Needed: the top member of a wafer-frame rack, which joins its two walls and houses two folding handles. Sizes in mm: x and y from the rack's centre, z from the table.
- Walls: inner faces at x ±145.9, top at z 205. Each has a recess 7.6 deep at z 182 to 194, under a solid top band. M4 screws at y ±29, z 199 reach 8 past the face.
- Handles: U-shaped, 9 thick, legs at y ±39.25 to ±48.25, pivots at x ±30, z 199. They fold outward, with a 10 wide grip ending 56 from the pivot. Their heels sweep a radius of 4.7.
- Pivots: coiled spring pins 4 x 24, removable with hand tools.
- Folded handles must rest level, below the walls' top. Racks stack.
- Lift: 350 N through the raised handles, shared by both walls.
- Wash water must drain outside a 250 wafer below.
- 300 a year.

Folded handles and a 350 N lift have to share a few millimetres of height, so this is a shallow tray, 105 x 12 mm, milled from 6063-T6 bar and anodised.

Its floor is 2.5 mm thick, which puts it exactly under the folded grips. Beside the blocks it drops to 2 mm, 5 mm below the pivots, so the heels clear it. That thinner floor runs on 3 mm at each end as a tongue under the wall's top band. The tongues carry the lift, and the screws only clamp.

Six raised blocks take the screws and pins. Each pin passes through a 4 mm rail, across the leg and into a middle block, so it is held on both sides. Its last 4 mm ends in a pocket open below, from which it is levered out.

The weakest section is where the grips lie: 175 N x 81 mm over 300 mm³ is 47 MPa, against a yield of about 170. Four 4 mm drains sit at x ±142.

CAD program (CadQuery, mm):

```python
"""Bridge. Here z starts at its underside, which lies BRIDGE_Z above the table."""

import cadquery as cq

M4 = 4
M4_CORE = 3.3
FRAME_FLATS = 305
FRAME_PLAY = 2
SLOT_DEPTH = 7.6
SPAN = FRAME_FLATS + FRAME_PLAY - 2 * SLOT_DEPTH
BRIDGE_W, BRIDGE_T, BRIDGE_Z, RAIL_T = 105, 12, 192, 4
FLOOR_T, LANE_FLOOR_T = 2.5, 2  # the grips rest on the floor, the legs swing clear of their lanes
BLOCK_W, BLOCK_R, BLOCK_Y, MID_BLOCK_END, END_BLOCK_START = 20, 1.5, 29, 66, 96
LANE_IN, LANE_OUT = BLOCK_Y + BLOCK_W / 2, BRIDGE_W / 2 - RAIL_T
TONGUE = 3  # the lanes' floor runs on under each plate's top band, to level the plate and carry it
DRAIN_D, DRAIN_X = 4, 142  # for wash water, at the ends of the lanes
AXIS_Z = 199  # bridge screws and handle pivots
BRIDGE_THREAD, BRIDGE_DRILL = 11, 14  # depths
PIVOT_X, PIVOT_D, PIVOT_CSINK = 30, 4, 5
PIVOT_L = 24
PIVOT_SUNK = (PIVOT_CSINK - PIVOT_D) / 2
PIVOT_HOLE_DEPTH = PIVOT_SUNK + PIVOT_L
PRY_D, PRY_DEPTH = 8, 10  # each pin ends in a pocket, open below, from which it is levered out
PRY_Y = BRIDGE_W / 2 - PIVOT_HOLE_DEPTH
LEG_PLAY = 0.25
LEG_IN, LEG_OUT = LANE_IN + LEG_PLAY, LANE_OUT - LEG_PLAY
LEG_Y = (LEG_IN + LEG_OUT) / 2
SIDES = (-1, 1)
ON_BASE = (True, True, False)

axis_z = AXIS_Z - BRIDGE_Z
floor = cq.Workplane("XY").workplane(offset=FLOOR_T)
lane_floor = cq.Workplane("XY").workplane(offset=LANE_FLOOR_T)

bridge = (
    cq.Workplane("XY")
    .box(SPAN, BRIDGE_W, BRIDGE_T, centered=ON_BASE)
    .union(cq.Workplane("XY").box(SPAN + 2 * TONGUE, BRIDGE_W, LANE_FLOOR_T, centered=ON_BASE))
    .cut(floor.rect(SPAN, 2 * BLOCK_Y - BLOCK_W).extrude(BRIDGE_T))
    .cut(
        floor.rarray(MID_BLOCK_END + END_BLOCK_START, 1, 2, 1)
        .rect(END_BLOCK_START - MID_BLOCK_END, 2 * LANE_IN)
        .extrude(BRIDGE_T)
    )
    .cut(lane_floor.rarray(1, 2 * LEG_Y, 1, 2).rect(SPAN, LANE_OUT - LANE_IN).extrude(BRIDGE_T))
)
bridge = (
    bridge.edges("|X")
    .edges(">Z")
    .edges(cq.selectors.BoxSelector((-SPAN, -LEG_Y, 0), (SPAN, LEG_Y, 2 * BRIDGE_T)))
    .fillet(BLOCK_R)
)
bridge = bridge.cut(
    cq.Workplane("XY").rarray(2 * DRAIN_X, 2 * LEG_Y, 2, 2).circle(DRAIN_D / 2).extrude(BRIDGE_T)
).cut(
    cq.Workplane("XY").rarray(2 * PIVOT_X, 2 * PRY_Y, 2, 2).circle(PRY_D / 2).extrude(PRY_DEPTH)
)
for side in SIDES:
    end = cq.Plane(origin=(side * SPAN / 2, 0, axis_z), xDir=(0, 1, 0), normal=(side, 0, 0))
    flank = cq.Plane(origin=(0, side * BRIDGE_W / 2, axis_z), xDir=(1, 0, 0), normal=(0, side, 0))
    bridge = (
        bridge.copyWorkplane(cq.Workplane(end))
        .pushPoints([(-BLOCK_Y, 0), (BLOCK_Y, 0)])
        .hole(M4, BRIDGE_THREAD)
        .pushPoints([(-BLOCK_Y, 0), (BLOCK_Y, 0)])
        .hole(M4_CORE, BRIDGE_DRILL)
        .copyWorkplane(cq.Workplane(flank))
        .pushPoints([(-PIVOT_X, 0), (PIVOT_X, 0)])
        .cskHole(PIVOT_D, PIVOT_CSINK, 90, PIVOT_HOLE_DEPTH)
    )

result = bridge
```
